Inside a 5 t drive wheel, this fixed part carries the wheel bearings and the ring teeth of the gearing. From the wheel's middle plane, the bracket's seat is at 105 mm, the floor of a 278 mm recess 5 mm deep, with twelve M12 screws on 254 mm. Two taper roller bearings, 240 × 320 × 51 mm, have their outer faces at ±62 mm, and a 270 mm seal lip runs between 66 and 82 mm. Planets of module 2 roll in 108 teeth, profile shift −0.4, at 25 to 45 mm and −54 to −14 mm; they enter from the far end. There a 236 × 2 nut sets the bearings over a 3 mm washer, which must not turn. The wheel load is 49 kN and the ring torque up to 3.3 kN·m, in oil. 200 a year.

Bearing seats and ring teeth share one sleeve, so they stay concentric and no joint between them has to carry the ring torque. It is turned from 42CrMo4, then induction-hardened and ground.

The teeth run unbroken from −58 to 49 mm, so one set-up cuts them for both planet sets. Their roots lie on 219.4 mm, which leaves 10 mm of wall under the 240 mm seats. Bending is small: at the 239 mm grinding relief, 49 kN × 60 mm gives about 9 MPa. A 4.5 mm chamfer at the far end leads the planets in, as they are meshed blind.

The seats are ground 0.03 mm under 240 mm so that the nut can shift the bearing. The thread runs out on a plain land that centres the washer, and two slots 12 mm wide hold the washer's tongues. The flange is 278 mm across, with twelve M12 threads 21 mm deep.

The part in CadQuery (millimetres):

```python
"""Spindle."""

import math
import cadquery as cq


def polar(radius, angle):
    return radius * math.cos(math.radians(angle)), radius * math.sin(math.radians(angle))


def bolt_circle(diameter, count, first=0):
    return [polar(diameter / 2, first + k * 360 / count) for k in range(count)]


PITCH = {3: 0.5, 4: 0.7, 5: 0.8, 6: 1, 8: 1.25, 10: 1.5, 12: 1.75}
TAP_DRILL = {3: 2.5, 4: 3.3, 5: 4.2, 6: 5, 8: 6.8, 10: 8.5, 12: 10.2}
RUN_OUT = 2.5  # pitches of drilled hole under a blind thread
SLIP = 0.12
PRESSURE_ANGLE = 20
TAPER_BORE = 240
TAPER_W = 51
CUP_BACK = 11
CONE_BACK = CUP_BACK + TAPER_W
CONE_SEAT = TAPER_BORE - 0.03
HUB_SEAL_D = 270
SPINDLE_HOLES = bolt_circle(254, 12)
SPINDLE_THREAD = 21
MODULE, ANNULUS_TEETH, SHIFT, BACKLASH = 2, 108, 0.4, 0.08
ANNULUS_BORE, ANNULUS_ROOT, ANNULUS_FROM, ANNULUS_TO = 211.4, MODULE * (ANNULUS_TEETH + 2.5 - 2 * SHIFT), -58, 49
ANNULUS_LEAD = 4.5
SPINDLE_D = 278
SPINDLE_BORE = 222
SPINDLE_END = -77
SPINDLE_FACE = 105
SPINDLE_NECK = 84
NUT_THREAD = 236
NUT_PITCH = 2
THREAD_END = -63.5
CONE_SEAT_FROM = THREAD_END + 1.5 * NUT_PITCH  # the thread runs out on a land of its own diameter, which centres the lock washer
TONGUE_ANGLES, TONGUE_SLOT_W, TONGUE_SLOT_DEEP = (0, 180), 12, 16
SPINDLE_SECTION = [(SPINDLE_BORE, SPINDLE_END, 1), (NUT_THREAD, SPINDLE_END, 1.5), (NUT_THREAD, CONE_SEAT_FROM),
                   (CONE_SEAT, CONE_SEAT_FROM, 1), (CONE_SEAT, CONE_BACK - 4), (TAPER_BORE - 1, CONE_BACK - 4), (TAPER_BORE - 1, CONE_BACK), (HUB_SEAL_D, CONE_BACK, 2), (HUB_SEAL_D, SPINDLE_NECK),
                   (SPINDLE_D - SLIP, SPINDLE_NECK, 0.5), (SPINDLE_D - SLIP, SPINDLE_FACE, 1), (SPINDLE_BORE, SPINDLE_FACE, 1), (SPINDLE_BORE, ANNULUS_TO), (ANNULUS_BORE, ANNULUS_TO),
                   (ANNULUS_BORE, ANNULUS_FROM, ANNULUS_LEAD), (SPINDLE_BORE, ANNULUS_FROM)]


def chamfered(section):
    """The (radius, z) points of a half section, whose corners are (diameter, z) or (diameter, z, chamfer)."""
    corners, points = [cq.Vector(c[0] / 2, c[1]) for c in section], []
    for k, corner in enumerate(corners):
        if len(section[k]) == 2:
            points.append(corner)
        else:
            points += [corner + (other - corner).normalized() * section[k][2] for other in (corners[k - 1], corners[(k + 1) % len(corners)])]
    return [(p.x, p.y) for p in points]


def flank(module, teeth, shift, backlash, radius, pressure):
    """Half the angle that an involute tooth spans at that radius."""
    alpha = math.radians(pressure)
    roll = math.acos(min(module * teeth / 2 * math.cos(alpha) / radius, 1))
    return math.degrees((math.pi / 2 + 2 * shift * math.tan(alpha) - backlash / module) / teeth + math.tan(alpha) - alpha - math.tan(roll) + roll)


def gear(module, teeth, shift, backlash, root, tip, z=0, pressure=PRESSURE_ANGLE):
    """An involute gear with a tooth on +X; with a negative backlash, the hole of an internal gear."""
    root, tip = root / 2, tip / 2
    middle = (root + tip) / 2
    at_root, at_middle, at_tip = [flank(module, teeth, shift, backlash, r, pressure) for r in (root, middle, tip)]
    step = 360 / teeth
    outline = cq.Workplane("XY", origin=(0, 0, z)).moveTo(*polar(root, -at_root))
    for k in range(teeth):
        a = k * step
        outline = (
            outline
            .threePointArc(polar(middle, a - at_middle), polar(tip, a - at_tip))
            .threePointArc(polar(tip, a), polar(tip, a + at_tip))
            .threePointArc(polar(middle, a + at_middle), polar(root, a + at_root))
            .threePointArc(polar(root, a + step / 2), polar(root, a + step - at_root))
        )
    return outline.close()


def drill(points, z, diameter, depth):
    return cq.Workplane("XY", origin=(0, 0, z)).pushPoints(points).circle(diameter / 2).extrude(-depth)


def tap(body, points, z, size, depth):
    """A blind thread, with its run-out."""
    return (
        body
        .cut(drill(points, z, size, depth))
        .cut(drill(points, z, TAP_DRILL[size], depth + RUN_OUT * PITCH[size]))
    )


spindle = (
    cq.Workplane("XZ")
    .polyline(chamfered(SPINDLE_SECTION))
    .close()
    .revolve(360, (0, 0, 0), (0, 1, 0))
)

annulus = gear(MODULE, ANNULUS_TEETH, -SHIFT, -BACKLASH, ANNULUS_BORE - 1, ANNULUS_ROOT, ANNULUS_FROM)
spindle = spindle.cut(annulus.extrude(ANNULUS_TO - ANNULUS_FROM, combine=False))

spindle = tap(spindle, SPINDLE_HOLES, SPINDLE_FACE, 12, SPINDLE_THREAD)

tongue_slots = (
    cq.Workplane("XY", origin=(0, 0, SPINDLE_END))
    .pushPoints([polar(SPINDLE_BORE / 2, a) for a in TONGUE_ANGLES])
    .rect(2 * (TAPER_BORE - SPINDLE_BORE), TONGUE_SLOT_W)
    .extrude(TONGUE_SLOT_DEEP)
)
spindle = spindle.cut(tongue_slots)

result = spindle
```
